A cable box hangs from the roof partly on two 1/2 in rods, and this piece takes them. It also has to brace the 3 mm wall that it sits on.

The wall is 432 wide; measure from its centre line, its outer face and the box's underside, in mm. The rods come down outside the box, 360 apart. Below, a duct flange 232 wide reaches 196 up. Its upper bolts, at ±100 and 180 up, pull the wall outward with 1.29 kN together while the box overhangs the duct unsupported (an estimated 175 N m over 136 mm). The box's side walls, at ±215, must take that pull.

Box and cables weigh about 580 N. Assume that the two rods may carry all of it, 290 N each. It works indoors, and we build 1,000 a year, one to a box.

One length of angle does both jobs: its level leg takes the rods and stiffens the wall against the outward pull. Stock 40 x 40 x 3 in S235 needs only sawing and two drilled holes, and it welds to the wall before painting.

**Bracing.** Each bolt pulls with about 640 N, 115 mm from the side wall. With a section modulus of about 1,240 mm³ that gives 640 x 115 / 1,240 = 59 MPa, even without help from the wall.

**Hanging.** A rod's 290 N acts 18.5 mm from the upright leg. Spread over 40 mm of leg, that is 290 x 18.5 / (40 x 3² / 6) = 89 MPa, well under the 235 MPa yield.

The angle is 412 long, so it stays 10 mm inside the box's width at each end. The holes are 14 mm for 12.7 mm rods and lie midway across the free part of the leg. At 180 from the centre they are well outside the duct flange.

CAD program (FreeCAD, mm):

```python
"""Hanger angle. Lifts and hangs the box, and passes the pull of the upper neck bolts to its sides, so that the duct wall stays flat.

x = 0 is the wall's centre line and y = 0 its outer face. z = 0 is the angle's underside, which is welded on 201 above the box's underside, 5 clear of the duct flange."""

import FreeCAD as App
import Part
from FreeCAD import Vector

HANGER_L = 412
HANGER_LEG = 40
HANGER_T = 3
HANGER_ROD_X, HANGER_HOLE = 180, 14  # for 1/2 in rods
SIDES = (-1, 1)


def drill(shape, spots, diameter, depth):
    """Holes square to the XY plane, reaching depth to both sides of it."""
    holes = [Part.makeCylinder(diameter / 2, 2 * depth, Vector(x, y, -depth)) for x, y in spots]
    return shape.cut(holes)


HANGER_RODS = [(s * HANGER_ROD_X, (HANGER_LEG + HANGER_T) / 2) for s in SIDES]

corner = Vector(-HANGER_L / 2, 0, 0)
flat_leg = Part.makeBox(HANGER_L, HANGER_LEG, HANGER_T, corner)
upright_leg = Part.makeBox(HANGER_L, HANGER_T, HANGER_LEG, corner)
angle = flat_leg.fuse(upright_leg).removeSplitter()
angle = drill(angle, HANGER_RODS, HANGER_HOLE, HANGER_T)

result = angle
Part.show(result)
```
